- A gloved hand lifts and lowers an oven's lid by this part, many times a day.
- It stands on the lid's upright front face. Two M4 screws come through from inside, 96 apart on a level line, with about 5 of thread to spare for this part.
- Normal lift: up to 25 N, upward.
- Worst case: 33 N, square to the grip, when someone pushes the open lid against its stop until the oven tips.
- The lid gets warm, and the user wears gloves.
- It is in plain view and gets wiped.
- 2,000 a year.

A bent rod does all of this in one piece. It is 6.35 mm stainless 304, cut, bent twice and polished, so there is no paint for gloves to wear off.

The legs stand on the 96 mm screw pitch, which leaves 89.6 between them for three gloved fingers. The grip's centre is 32 from the lid, so 28.8 stays free behind it.

The ends are tapped M4, 10 deep, and that is the weakest section. With 33 N at 32 mm shared by two legs, each root carries 528 N mm. A 6.35 rod with a 4 mm bore has a modulus of 21 mm³, so the stress is 25 MPa, far below what 304 bears.

The bends have a 9.5 centre-line radius, about one rod diameter on the inside, which the rod takes without flattening much.

The part in FreeCAD (millimetres):

```python
"""Handle."""

import math

import FreeCAD as App
import Part
from FreeCAD import Vector

HANDLE_D = 6.35
HANDLE_PITCH = 96
HANDLE_OUT = 32
HANDLE_R = 9.5
HANDLE_TAP = 10

x = HANDLE_PITCH / 2
bend_x = x - HANDLE_R
bend_y = -HANDLE_OUT + HANDLE_R
mid = HANDLE_R * math.sqrt(0.5)

path = Part.Wire([
    Part.LineSegment(Vector(-x, 0, 0), Vector(-x, bend_y, 0)).toShape(),
    Part.Arc(
        Vector(-x, bend_y, 0),
        Vector(-bend_x - mid, bend_y - mid, 0),
        Vector(-bend_x, -HANDLE_OUT, 0),
    ).toShape(),
    Part.LineSegment(Vector(-bend_x, -HANDLE_OUT, 0), Vector(bend_x, -HANDLE_OUT, 0)).toShape(),
    Part.Arc(
        Vector(bend_x, -HANDLE_OUT, 0),
        Vector(bend_x + mid, bend_y - mid, 0),
        Vector(x, bend_y, 0),
    ).toShape(),
    Part.LineSegment(Vector(x, bend_y, 0), Vector(x, 0, 0)).toShape(),
])
profile = Part.Wire([Part.makeCircle(HANDLE_D / 2, Vector(-x, 0, 0), Vector(0, -1, 0))])
handle = path.makePipeShell([profile], True, False)

for hole_x in (-x, x):  # M4
    handle = handle.cut(Part.makeCylinder(2, HANDLE_TAP, Vector(hole_x, 0, 0), Vector(0, -1, 0)))

result = handle
Part.show(result)
```
